At the lower end of a harvester's arm, each gripping belt turns round an idle pulley on an M16 stud. This plate carries the stud and lets it move to tension the belt.

Origin: the stud's axis at its nominal place, on the plate's lower face; +y runs up the arm. A 60 mm wide beam starts at y = 70, with its underside 10 mm above that face. The stud must go 60 mm toward -y to tighten and 10 mm toward +y to fit the belt. The next stud across is 164 mm away, and leaves pass between the two.

The belt runs 32 mm below the face. If it jams, it pulls 3.05 kN on one side and about 1.5 kN on the other, both toward +y.

Wet leaves and soil. Order quantity: 120 a year.

The 10 mm between the lower face and the beam is just what a plate can fill, so this is a flat 10 mm S235 blank, laser-cut, welded under the beam and painted.

It overlaps the beam by 60 mm. At 76 mm wide it stands out 8 mm on each side for the weld, and still leaves 88 mm to its neighbour for the leaves. The corners have a 20 mm radius, so leaves slide off.

The slot is 16.5 mm wide and gives the stud its 70 mm of travel. About 14 mm of plate remains beyond its end.

With the stud clamped tight, a jammed belt bends the plate: 4.6 kN × 37 mm = 170 N m, measured to mid-thickness. Across the slot 59.5 mm of width remains, and the stress is about 180 MPa with the direct pull. That is below yield, but not by much, so I wouldn't go thinner.

CAD program (OpenSCAD, mm):

```openscad
// Tail plate.

$fn = 96;

SIDES = [-1, 1];  // the slot's lower and upper end
PLATE = 10;
TAIL_Y = -3540;
BEAM_Y = [-225, -3470];
STUD_THREAD = 16;
LONG_TAKE_UP = [60, 10];
eps = 0.01;

module panel(u0, u1, v0, v1, radius) {
    offset(r = radius)
        offset(delta = -radius)
            translate([u0, v0])
                square([u1 - u0, v1 - v0]);
}

// A slot along the y axis, from z = 0 up through depth.
module slot(travel, d, depth) {
    translate([0, 0, -eps])
        linear_extrude(depth + 2 * eps)
            hull()
                for (s = SIDES)
                    translate([0, s * travel / 2])
                        circle(d = d);
}

// The slot in which a tail pulley's stud is set at y; it goes toward -y to tension its belt.
module stud_slot(y, tighten, slacken) {
    translate([0, y + (slacken - tighten) / 2, 0])
        slot(tighten + slacken, STUD_THREAD + 0.5, PLATE);
}

module tail_plate() {
    difference() {
        linear_extrude(PLATE)
            panel(-38, 38, -LONG_TAKE_UP[0] - 22, BEAM_Y[1] - TAIL_Y + 60, 20);
        stud_slot(0, LONG_TAKE_UP[0], LONG_TAKE_UP[1]);
    }
}

tail_plate();
```
